- Left-handed propeller for an underwater thruster, turned by magnets through a closed can.
- Datum: the can's end face; forward is away from the motor.
- A fixed 12 mm axle stands 30.4 mm forward. Two flanged plastic bushes run on it: 14 mm outside, 12 long, flange 20 × 1. A spinner, 34 mm across, is screwed to the axle's end and keeps the propeller on.
- The can is 39 mm across. Round it turns a magnet ring, 40.5 × 52 × 30, from 7 to 37 mm behind the datum; the propeller carries it.
- The can's flange starts 48 mm behind the datum.
- Duct bore: 164 mm.
- 1.25 N m at 1,800 rpm, about 115 N of thrust, used equally in both directions.
- Runs in sea water with silt. 80 a year, and right-handed ones are needed too.

Thrust is wanted equally both ways, so each blade section is a symmetrical lens. Three wide-tipped blades of 100 mm pitch reach 161 mm, 1.5 mm short of the duct. They thin from 4.4 mm inside the hub to 2.8 at the tip, with 1.2 mm edges that fill in moulding and survive grit.

Each blade carries 38 N about 30 mm from its root, which gives some 20 MPa. Glass-filled PBT takes that easily and holds its size in water.

The hub is 59 mm across. Its open end has a 52.1 mm seat where the magnet ring is bonded. The nose holds the two bushes in a 14 mm bore, reamed after moulding so that they line up, with 0.2 mm of end play each way. A trough is cored round that boss, which keeps the walls near 3.5 mm and free of sinks.

The model, in FreeCAD:

```python
"""Left propeller. Three wide-tipped blades of even pitch on a hub that takes the outer magnet ring.
The origin is the middle of the duct and z points toward the motor, so the can's end face, the brief's datum, is at z = -16."""

import math
import FreeCAD as App
import Part
from FreeCAD import Vector

O = Vector(0, 0, 0)
X = Vector(1, 0, 0)
Z = Vector(0, 0, 1)
SIDES = (-1, 1)  # a blade's two faces

DUCT_HALF = 40
CAN_END = -16
AXLE_END = -46.4
MAGNET_Z = -9
OUTER_MAGNET = (40.5, 52)
PROP_D, PROP_PITCH, BLADES, BLADE_START, BLADE_Z, BLADE_LAND, HUB_D, HUB_WALL, HUB_END = 161, 100, 3, 30, -4, 1.2, 59, 3.5, 22
BLADE_ROWS = [(23, 33, 4.4), (43, 45, 4), (63, 57, 3.4), (83, 66, 2.8)]  # radius, chord, thickness
BUSH_D = 14
BUSH_FLANGE = 20
BUSH_FLANGE_T = 1
END_PLAY = 0.2
HUB_FLOOR, HUB_TIP = CAN_END - END_PLAY - BUSH_FLANGE_T, AXLE_END + END_PLAY + BUSH_FLANGE_T


def rounded(corners):
    """A polygon through (x, z, radius) corners."""
    points = [Vector(x, 0, z) for x, z, radius in corners]
    arcs = []
    ends = []  # where each corner begins and ends
    for i, point in enumerate(points):
        radius = corners[i][2]
        if not radius:
            arcs.append(None)
            ends.append((point, point))
            continue
        back = (points[i - 1] - point).normalize()
        ahead = (points[(i + 1) % len(points)] - point).normalize()
        half = back.getAngle(ahead) / 2
        reach = radius / math.tan(half)
        start, end = point + back * reach, point + ahead * reach
        middle = point + (back + ahead).normalize() * (radius / math.sin(half) - radius)
        arcs.append(Part.Arc(start, middle, end).toShape())
        ends.append((start, end))
    edges = []
    for i, arc in enumerate(arcs):
        if arc:
            edges.append(arc)
        edges.append(Part.LineSegment(ends[i][1], ends[(i + 1) % len(ends)][0]).toShape())
    return Part.Face(Part.Wire(edges))


def blade_edge(radius, chord):
    """Where a blade's section ends, from its middle."""
    return Vector(0, 2 * math.pi * radius, -PROP_PITCH).normalize() * (chord / 2)


def hub_room():
    """The half section of what is cored out of the hub: the magnet's seat, and a trough round the bushes' boss."""
    seat, boss = OUTER_MAGNET[1] / 2 + 0.05, BUSH_FLANGE / 2 + 0.3
    return rounded([(0, HUB_FLOOR, 0), (boss, HUB_FLOOR, 0), (boss + 0.3, HUB_TIP + HUB_WALL, 1), (15.5, HUB_TIP + HUB_WALL, 1.5), (seat - 1, HUB_FLOOR - 6.5, 25),
                    (seat - 0.8, MAGNET_Z, 0), (seat, MAGNET_Z, 0), (seat + 0.45, HUB_END, 0), (0, HUB_END, 0)])


sections = []
for radius, chord, thick in BLADE_ROWS:
    middle, edge, land = Vector(radius, 0, BLADE_Z), blade_edge(radius, chord), Z * (BLADE_LAND / 2)
    belly = X.cross(edge).normalize() * (thick / 2)
    outline = []
    for way in SIDES:  # the same on both faces, as it pushes both ways
        outline.append(Part.Arc(middle + (land - edge) * way, middle + belly * way, middle + (land + edge) * way).toShape())
        outline.append(Part.LineSegment(middle + (edge + land) * way, middle + (edge - land) * way).toShape())
    sections.append(Part.Wire(outline))
blade = Part.makeLoft(sections, True, False, False, 8)
# the cylinder's seam is turned away from the blade, to keep the tip in one face
tip = Part.makeCylinder(PROP_D / 2, 2 * DUCT_HALF, Vector(0, 0, -DUCT_HALF)).rotated(O, Z, 180)
blade = blade.common(tip)

hub = rounded([(0, HUB_TIP, 0), (18, HUB_TIP, 0), (HUB_D / 2 - 0.3, HUB_FLOOR - 8, 30), (HUB_D / 2, BLADE_Z, 0), (HUB_D / 2 - 0.3, HUB_END, 0), (0, HUB_END, 0)])
# the hub's seam lies midway between two blades
prop = hub.revolve(O, Z, 360).rotated(O, Z, BLADE_START + 180 / BLADES)
prop = prop.fuse([blade.rotated(O, Z, BLADE_START + i * 360 / BLADES) for i in range(BLADES)])
prop = prop.cut(hub_room().revolve(O, Z, 360))
prop = prop.cut(Part.makeCylinder(BUSH_D / 2, HUB_FLOOR - HUB_TIP, Vector(0, 0, HUB_TIP)))

result = prop
Part.show(result)
```
